This part is the axis of a hand lever that locks a drone's arm. The lever is a channel 26 mm wide outside with 3 mm walls, straddling a fixed lug 19.4 mm wide; all three have 4 mm holes in line. The lever swings up to about 76° each time the arm is folded or raised, and pulls on the part with up to 360 N. A workshop must be able to take it out with hand tools to change the arm, and it must not shake loose in flight. It lives outdoors in dust and dew. The yearly number is 900.

A headed pin with one snap clip comes out in seconds and has only one small piece to lose. I turn it from 303 stainless, which machines well and doesn't rust in the aluminium holes.

The shank is 3.96 mm, a running fit in 4 mm. The 360 N is shared by two shear planes of 12.3 mm², about 15 MPa, so strength is no issue and the holes set the size.

The head is 7 mm across and 1.2 mm thick. The clip's groove starts 26.1 mm under it, 0.1 mm beyond the lever's far wall, so the lever turns freely with hardly any end play. The groove is 3.2 mm in diameter and 0.65 mm wide for a standard clip, and 1.25 mm of pin remains beyond it to back the clip. Chamfers of 0.3 mm help the pin through the three holes.

CAD program (build123d, mm):

```python
"""Lever pin."""

from build123d import *

LEVER_PIN_D = 4
RUNNING_PLAY = 0.04
LEVER_W = 26
PIN_HEAD_D, PIN_HEAD, PIN_GROOVE_D, PIN_GROOVE, PIN_END = 7, 1.2, 3.2, 0.65, 2  # for a DIN 6799 3.2 clip
UP = (Align.CENTER, Align.CENTER, Align.MIN)
DOWN = (Align.CENTER, Align.CENTER, Align.MAX)

with BuildPart() as pin:
    Cylinder(PIN_HEAD_D / 2, PIN_HEAD, align=UP)
    Cylinder((LEVER_PIN_D - RUNNING_PLAY) / 2, LEVER_W + PIN_END, align=DOWN)
    ends = pin.edges().filter_by(GeomType.CIRCLE).sort_by(Axis.Z)
    chamfer([ends[0], ends[-1]], 0.3)
    with Locations((0, 0, -LEVER_W - 0.1)):
        Cylinder(LEVER_PIN_D, PIN_GROOVE, align=DOWN, mode=Mode.SUBTRACT)
        Cylinder(PIN_GROOVE_D / 2, PIN_GROOVE, align=DOWN)

result = pin.part
```
